The rotor of our four-pole motor needs its conductor: bars through the steel core, short-circuited at both ends.

The core is 110 mm long and 55.4 mm across. It has 22 closed slots, twisted by 15 degrees from end to end. Each has a round outer end of 1.95 mm radius, centred 25 mm from the axis, and narrows inward to 1.3 mm at about 16 mm from the axis. The core's end faces are free for you, but the complete rotor must pass through a 56 mm stator bore. Beyond each face there are 18 mm before the bearing's housing, and the shaft has a 22 mm collar on one side.

At 370 W the rotor may slip, as long as it keeps its rated 1,740 rpm, which gives the drum 31 rpm; 1,800 rpm is synchronous. It runs in oil above 100 °C. We build 1,000 motors a year.

Twisted, closed slots can't take loose bars, so the cage is die-cast into the core. The metal is aluminium of 99.7% purity, which small rotors are commonly cast in. A380 flows better into slots that narrow to 1.3 mm, but it has more resistance and costs too much speed: with it I'd expect about 1,640 rpm at full load, which is 100 rpm short of the rated 1,740. Hot, the purer aluminium has about 0.45 times the resistance, so the slip is about 72 rpm instead of 160. That gives about 1,730 rpm, to be tested, and lies within the 30% of rated slip that motors under 1 kW are allowed. The drum still turns at 31 rpm. As this metal flows less well, one of the first castings is to be cut up to see that the slots are full.

The 22 bars fill the slots, about 30 mm² each. A ring on each face joins them. With two pole pairs and 22 bars, the ring carries 1 / (2 sin 16.4°) = 1.8 times a bar's current. At 6.5 mm high, between 30 and 54.6 mm in diameter, it has about 2.5 times a bar's section, so it runs no hotter than the bars.

These diameters cover the slots on both sides. Outside, they leave 0.4 mm of the core's face for the die to seal on; inside, the 30 mm bore clears the shaft's collar by 4 mm. The rings have 4 degrees of draft and 1 mm rounded edges.

The part in FreeCAD (millimetres):

```python
"""Rotor cage, die-cast into the core in aluminium of 99.7% purity; A380 has too much resistance."""

import FreeCAD as App
import Part
from FreeCAD import Vector
from math import cos, radians, sin, tan

EDGE = 0.5
DRAFT = 2
STACK_L = 110
BARS, SKEW, BAR_CIRCLE_R, BAR_R, BAR_FLANK, END_RING_D, END_RING_BORE, END_RING_L = 22, 15, 25, 1.95, 9, 54.6, 30, 6.5

Z_AXIS = Vector(0, 0, 1)


def polar(r, angle):
    return r * cos(radians(angle)), r * sin(radians(angle))


def twisted(profile, z, length, angle):
    """A profile drawn along z and turned as it goes; it stands unturned half way."""
    start = Vector(0, 0, z)
    spine = Part.Wire(Part.makeLine(start, Vector(0, 0, z + length)))
    helix = Part.makeHelix(length * 360 / angle, length, BAR_CIRCLE_R).translated(start)
    sweep = Part.BRepOffsetAPI.MakePipeShell(spine)
    sweep.setAuxiliarySpine(Part.Wire(helix.Edges), True, 0)
    sweep.add(profile.rotated(Vector(), Z_AXIS, -angle / 2).translated(start))
    sweep.build()
    sweep.makeSolid()
    return sweep.shape()


def slot_wire(r, length, count):
    """A pear-shaped slot between parallel teeth, about the middle of its round outer end; it narrows toward -x."""
    lean = 180 / count
    x, y = polar(r, 90 + lean)
    dx, dy = polar(length, 180 + lean)
    arc = Part.Arc(Vector(x, -y, 0), Vector(r, 0, 0), Vector(x, y, 0)).toShape()
    flanks = Part.makePolygon([
        Vector(x, y, 0),
        Vector(x + dx, y + dy, 0),
        Vector(x + dx, -y - dy, 0),
        Vector(x, -y, 0),
    ])
    return Part.Wire([arc] + flanks.Edges)


def rotor_bars():
    profile = slot_wire(BAR_R, BAR_FLANK, BARS).translated(Vector(BAR_CIRCLE_R, 0, 0))
    bar = twisted(profile, -STACK_L / 2 - EDGE, STACK_L + 2 * EDGE, SKEW)
    return [bar.rotated(Vector(), Z_AXIS, i * 360 / BARS) for i in range(BARS)]


# The end ring gets thinner away from the stack, outside and in the bore
base = Vector(0, 0, STACK_L / 2)
draw_in = END_RING_L * tan(radians(2 * DRAFT))
ring = Part.makeCone(END_RING_D / 2, END_RING_D / 2 - draw_in, END_RING_L, base)
ring = ring.cut(Part.makeCone(END_RING_BORE / 2, END_RING_BORE / 2 + draw_in, END_RING_L, base))
top = STACK_L / 2 + END_RING_L
ring = ring.makeFillet(1, [e for e in ring.Edges if e.CenterOfMass.z > top - 0.01])

cage = ring.multiFuse([ring.mirror(Vector(), Z_AXIS)] + rotor_bars())

result = cage
Part.show(result)
```
